Tyre for the wheels of a light toy car, driven by a weak motor on smooth floors. A child fits it by hand.

The rim, measured from its inner face:
- a seat 27.6 mm in diameter, from 0 to 9 mm;
- a sharp ridge round the seat, 28.6 mm in diameter, at 1.4 mm;
- a lip 28.8 mm in diameter, from 9 to 11 mm, where the rim ends;
- two opposite keys on the seat, 1.5 mm wide and 0.5 mm high, from 6.5 to 9 mm.

Requirements:
- The axle's centre is 18 mm above the ground.
- The tyre may not stand out past either face of the rim.
- It must not creep round the rim or come off.
- Each driven tyre passes on about 0.07 N. A leaning hand can add up to 38 N on one wheel.
- Four per car, 200,000 a year.

A soft tyre grips a smooth floor and can be stretched on by hand, so I mould it in TPE, a rubber that is injected like any plastic. At 200,000 a year a mould is soon paid for.

The bore is 27 mm on a 27.6 mm seat, a stretch of 2%, which keeps the tyre tight. It goes on from the inner side. To pass the ridge it stretches 6%, and then a groove in the bore drops over the ridge. A step at the other end fits round the lip, so the tyre cannot walk off either way. Two pockets take the rim's keys and turn the tyre without relying on friction.

Outside it is 36 mm in diameter and 11 mm wide, with edges rounded to 1.2 mm. The tread has four staggered rows of blocks, 48 to a row. Its cross cuts are 0.5 mm deep and its round grooves 0.25 mm, shallow enough for the soft material to pull out of the mould.

The model, in CadQuery:

```python
"""Tyre."""

import cadquery as cq

WHEEL_D = 36
WHEEL_W = 11
LIP_D = 28.8
TYRE_BORE = 27
BARB = 0.5
BARREL_D = 25.4
SPOKE_BACK = 9
BLOCKS, TREAD, GROOVES = 48, 0.5, (0.6, 2.9)


def seat(d):  # the tyre grips the rim between the lip and a barb
    return [(d / 2, SPOKE_BACK), (d / 2, 1.6), (d / 2 + BARB, 1.4), (d / 2, 0)]


def drive_keys():  # they stand behind the lip and turn the tyre
    x0, x1 = BARREL_D / 2 + 0.3, LIP_D / 2 - 0.1
    return (
        cq.Workplane("XY", origin=(0, 0, SPOKE_BACK))
        .polarArray((x0 + x1) / 2, 90, 360, 2)
        .rect(x1 - x0, 1.5)
        .extrude(-2.5)
    )


r, mid = WHEEL_D / 2, WHEEL_W / 2
section = (
    cq.Sketch()
    .polygon([(r, 0), (r, WHEEL_W), (LIP_D / 2, WHEEL_W), (LIP_D / 2, SPOKE_BACK), *seat(TYRE_BORE), (r, 0)])
    .vertices(">X")
    .fillet(1.2)
    .reset()
    .push([(r, mid + side * z) for side in (-1, 1) for z in GROOVES])
    .rect(TREAD, 0.4, mode="s")
    .reset()
)
tyre = cq.Workplane("XZ").placeSketch(section).revolve(360, (0, 0, 0), (0, 1, 0))
tyre = tyre.cut(drive_keys())

# four staggered rows of blocks with square edges
for phase, z0, z1 in ((0, GROOVES[1] + 0.2, mid + 1), (180 / BLOCKS, GROOVES[0] + 0.2, GROOVES[1] - 0.2)):
    for side in (-1, 1):
        gaps = (
            cq.Workplane("XY", origin=(0, 0, mid + side * z0))
            .polarArray(r, phase, 360, BLOCKS)
            .rect(2 * TREAD, 0.8)
            .extrude(side * (z1 - z0))
        )
        tyre = tyre.cut(gaps)

result = tyre
```
